- Every coil end in a motor's stator needs a post that carries its current to a ring-shaped circuit board.
- Datum: the floor of a blind hole in a plastic part, z = 0, outward positive.
- Hole: 1.488 mm across, 5 mm deep. The post must hold in it by itself during winding.
- Copper wire, 1.4 mm, is wrapped and soldered between z = 5 and 8.
- The board's underside must rest at z = 12. It is 2 mm thick, with 1.7 mm holes, and is soldered on its far side.
- Current: 9.75 A continuous, 26 A for 1 s.
- It is potted in resin afterwards, at up to 130 °C.
- 72,000 a year.

The post is a length of wire with one thicker place, so it is cold-headed: the collar is upset in one blow and almost no metal is wasted. Brass C260 forms well cold and carries current; a tin coat takes the solder.

The diameter is 1.5 mm, which is 0.012 mm more than the hole. That alone does not hold it: a moulded hole of this size varies by about ±0.03 mm, so a plain foot could be up to 0.018 mm loose and turn or drop out during winding. The foot therefore has a straight knurl, 1.6 mm across the crests, from z = 1 to 4, which still bites by 0.08 mm in the widest hole. Its 24 teeth are rolled into the wire after heading, and are 1.4 mm across the roots. The current enters above them, where the full 1.77 mm² carries 9.75 A at 5.5 A/mm².

The collar is 2.4 mm across and 0.7 mm thick, with its top at z = 12. It is wider than the 1.7 mm hole, so the board lies on it at the right height without a jig. It also leaves 3.3 mm free above the wire wrap.

The total length is 16 mm. After the 2 mm board, 2 mm stands out for a solder fillet. Edges of 0.2 mm at both ends lead the pin into the plastic and the board.

The part in FreeCAD (millimetres):

```python
"""Terminal pin."""

import math
import FreeCAD as App
import Part
from FreeCAD import Vector

POST_H = 14
PIN_D = 1.5
PIN_L = 16
PIN_FOOT = 2
PIN_COLLAR_D, PIN_COLLAR_T, PIN_EDGE = 2.4, 0.7, 0.2
KNURL_D, KNURL_AT, KNURL_L, KNURL_TEETH = 1.6, 1, 3, 24


def half_section(points):
    """The section of a round piece, from (radius, z) corners."""
    corners = [Vector(r, 0, z) for r, z in points]
    return Part.Face(Part.makePolygon(corners + corners[:1]))


def knurl_corners():
    """Crests and roots in turn; rolling sinks the roots as far as it raises the crests."""
    crest, root, step = KNURL_D / 2, PIN_D - KNURL_D / 2, math.pi / KNURL_TEETH
    corners = []
    for k in range(2 * KNURL_TEETH):
        r = root if k % 2 else crest
        corners.append(Vector(r * math.cos(k * step), r * math.sin(k * step), KNURL_AT))
    return corners


def pin_section():
    """Where the knurl goes, only a thin core is drawn."""
    r, collar, top, c = PIN_D / 2, PIN_COLLAR_D / 2, POST_H - PIN_FOOT, PIN_EDGE
    foot = top - PIN_COLLAR_T
    core = [(r, KNURL_AT), (r / 2, KNURL_AT), (r / 2, KNURL_AT + KNURL_L), (r, KNURL_AT + KNURL_L)]
    return [(0, 0), (r - c, 0), (r, c), *core, (r, foot), (collar - c, foot), (collar, foot + c), (collar, top), (r, top), (r, PIN_L - c), (r - c, PIN_L), (0, PIN_L)]


def make_terminal_pin():
    """z = 0 is the end of its foot, whose knurl bites into the plastic; the circuit board lies on its collar."""
    pin = half_section(pin_section()).revolve(Vector(0, 0, 0), Vector(0, 0, 1), 360)
    corners = knurl_corners()
    knurl = Part.Face(Part.makePolygon(corners + corners[:1])).extrude(Vector(0, 0, KNURL_L))
    return pin.fuse(knurl).removeSplitter()


result = make_terminal_pin()
Part.show(result)
```
